On a ball-throwing head, a hand knob clamps a pivoting nylon ear against a fixed neck. When the player tilts the head, the turning ear must not drag the knob round and loosen it. Design the piece between ear and knob that prevents this.

Datum: the pivot axis, with z = 0 on the ear's outer face and the knob at +z. An M5 stud runs along the axis. The knob's flat face is 17 mm across. The ear is 3 mm thick and, toward the rear, round with an 11 mm radius; it swings 20 degrees one way and 30 the other. Under it lies a 1 mm rubber washer, and then the neck's face at z = -4. The neck has a slot there, 5.3 mm wide, from 12.7 to 14.3 mm behind the axis and 4.5 mm deep.

Clamping force is up to 200 N. Indoors; 6,000 a year.

The ear's drag is about 0.2 x 200 N x 5.3 mm = 0.21 N m. Something fixed to the neck has to take it before it reaches the knob.

I use a steel washer, 16 mm across and 1 mm thick, with a 5.3 mm hole for the stud. A tab 5 mm wide leaves it toward the rear and folds down past the ear. The tab's inner face is 13 mm from the axis, 2 mm clear of the ear's round edge. It reaches 8 mm below the washer, so 4 mm of it sits in the neck's slot.

The drag puts about 16 N on the tab. Over 8 mm, across its 5 mm width, that is roughly 31 MPa in bending. The same 128 N mm twists the flat strip between washer and fold, which is worse: 128 / (0.29 x 5 x 1²) is about 88 MPa in shear. Mild steel strip yields at some 220 MPa, or 127 MPa in shear, so 1 mm sheet is enough, with a factor of about 1.4. The fold has a 1 mm inside radius, and the tab's end corners are rounded by 0.5 mm to find the slot. Blanking from galvanised strip and one fold finish the part without a separate coating step.

The part in OpenSCAD (millimetres):

```openscad
// Pitch washer. Its tab passes behind the ear into the neck, so that pitching the head doesn't turn the knob.

$fn = 96;
eps = 0.01;

M5_CLOSE = 5.3;
// the tab of the knob's washer, behind the pitch axis
KEY_Y = 13;
KEY_W = 5;
KEY_T = 1;
KEY_DEPTH = 4;
KEY_WASHER_D = 16;
KEY_BEND_R = 1;
EAR_T = 3;
FRICTION_T = 1;

KEY_REACH = FRICTION_T + EAR_T + KEY_DEPTH;  // from the washer's underside to the tab's tip

// Points of a quarter circle about the bend's centre, from the tab's drop up to its flat run.
function bend(r) = [
    for (i = [0 : $fn / 4])
        let (a = i * 360 / $fn)
        [KEY_Y - KEY_BEND_R + r * cos(a), -KEY_BEND_R + r * sin(a)]
];

// The folded strip, seen from the side.
module tab_side() {
    inside = bend(KEY_BEND_R);
    polygon(concat(
        [[0, 0], [0, KEY_T]],
        [for (i = [len(inside) - 1 : -1 : 0]) bend(KEY_BEND_R + KEY_T)[i]],
        [[KEY_Y + KEY_T, -KEY_REACH], [KEY_Y, -KEY_REACH]],
        inside
    ));
}

// The strip's width, with the corners of its tip rounded.
module tab_front() {
    r = KEY_T / 2;
    hull() {
        for (side = [-1, 1])
            translate([side * (KEY_W / 2 - r), -KEY_REACH + r])
                circle(r);
        translate([-KEY_W / 2, 0])
            square([KEY_W, KEY_T + eps]);
    }
}

module tab() {
    intersection() {
        rotate([90, 0, 0])
            linear_extrude(KEY_W + 2 * eps, center = true)
                tab_side();
        translate([-eps, 0, 0])
            rotate([90, 0, 90])
                linear_extrude(KEY_Y + KEY_T + 2 * eps)
                    tab_front();
    }
}

difference() {
    union() {
        cylinder(d = KEY_WASHER_D, h = KEY_T);
        tab();
    }
    translate([0, 0, -eps])
        cylinder(d = M5_CLOSE, h = KEY_T + 2 * eps);
}
```
